- Job: the side wall of a cable drum, at the end where the cable is anchored. It also centres the barrel on the drum's journal.
- Wound cable: 289 mm across when full, 6.3 mm thick.
- Room: fixed walls stand 154 mm from the axis.
- Barrel: its end is a ring of 148.8 mm outside and 144 mm inside, and reaches 1.5 mm past the flange's inner face.
- Journal: spigot 65.97 mm across and 4 long, with four M5 screws at 47 mm radius, at 0, 90, 180 and 270°.
- Four M6 tie rods at 64 mm radius, at the same angles.
- Cable anchor on the inner face: four M4 screws at 64 mm radius, at 115, 160, 245 and 330°. All angles run anticlockwise, seen from outside the drum.
- Torque 20 N m. Wet surroundings.
- Quantity: 60 a year.

A disc of 302 mm stands 6.5 mm above the full winding, one cable thickness, and still clears the walls by 3 mm. It is laser-cut from 5 mm 6061 plate with its clearance holes. That thickness takes the journal's 4 mm spigot and gives the M5 screws 5 mm of thread.

Barrel and journal must run true to each other. The 66 mm seat and the ring groove, 141 to 149 mm across and 1.5 mm deep, are therefore cut together after the laser, not left to the laser's edge.

Twelve 44 mm holes at 112 mm radius take out 0.25 kg. They leave 14 mm of metal between neighbours and a 17 mm rim. The wound cable lies against them, and edges left sharp by the laser could chafe its sheath. The edges of these holes and of the rim are therefore rounded to 1 mm on the inner face, with a corner-rounding cutter in the same setting as the seat and the groove. The M5 and M4 holes are tapped right through.

The model, in CadQuery:

```python
"""Drum flange."""

from math import cos, radians, sin
import cadquery as cq

CLEAR = {6: 6.6}  # ISO 273 medium


def ring_of(radius, count, first=0):
    return [(radius * cos(radians(first + 360 * k / count)), radius * sin(radians(first + 360 * k / count))) for k in range(count)]


DRUM_FLANGE = 302
FLANGE_THICK = 5
EDGE_ROUND = 1  # on the inner face, where the cable lies
CORE_SPIGOT = 149
CORE_GROOVE = (4, 1.5)
TIE_ROD_AT = ring_of(64, 4)
ANCHOR_SCREW_ANGLES = (115, 160, 245, 330)
STUB_PILOT = 66
STUB_SCREWS = ring_of(47, 4)
ANCHOR_SCREW_AT = [ring_of(TIE_ROD_AT[0][0], 1, angle)[0] for angle in ANCHOR_SCREW_ANGLES]

flange = (
    cq.Workplane("XY")
    .circle(DRUM_FLANGE / 2)
    .pushPoints(ring_of(112, 12))
    .circle(44 / 2)
    .extrude(FLANGE_THICK)
    .faces("<Z")
    .edges()
    .fillet(EDGE_ROUND)  # the rim and the holes outside the barrel
)

groove = (
    cq.Workplane("XY")
    .circle(CORE_SPIGOT / 2)
    .circle(CORE_SPIGOT / 2 - CORE_GROOVE[0])
    .extrude(CORE_GROOVE[1])
)

# The stub's seat, the tie rod holes, then the taps. Threads are plain at the major diameter.
result = (
    flange.cut(groove)
    .faces(">Z")
    .workplane(origin=(0, 0, FLANGE_THICK))
    .hole(STUB_PILOT)
    .pushPoints(TIE_ROD_AT)
    .hole(CLEAR[6])
    .pushPoints(STUB_SCREWS)
    .hole(5)
    .pushPoints(ANCHOR_SCREW_AT)
    .hole(4)
)
```
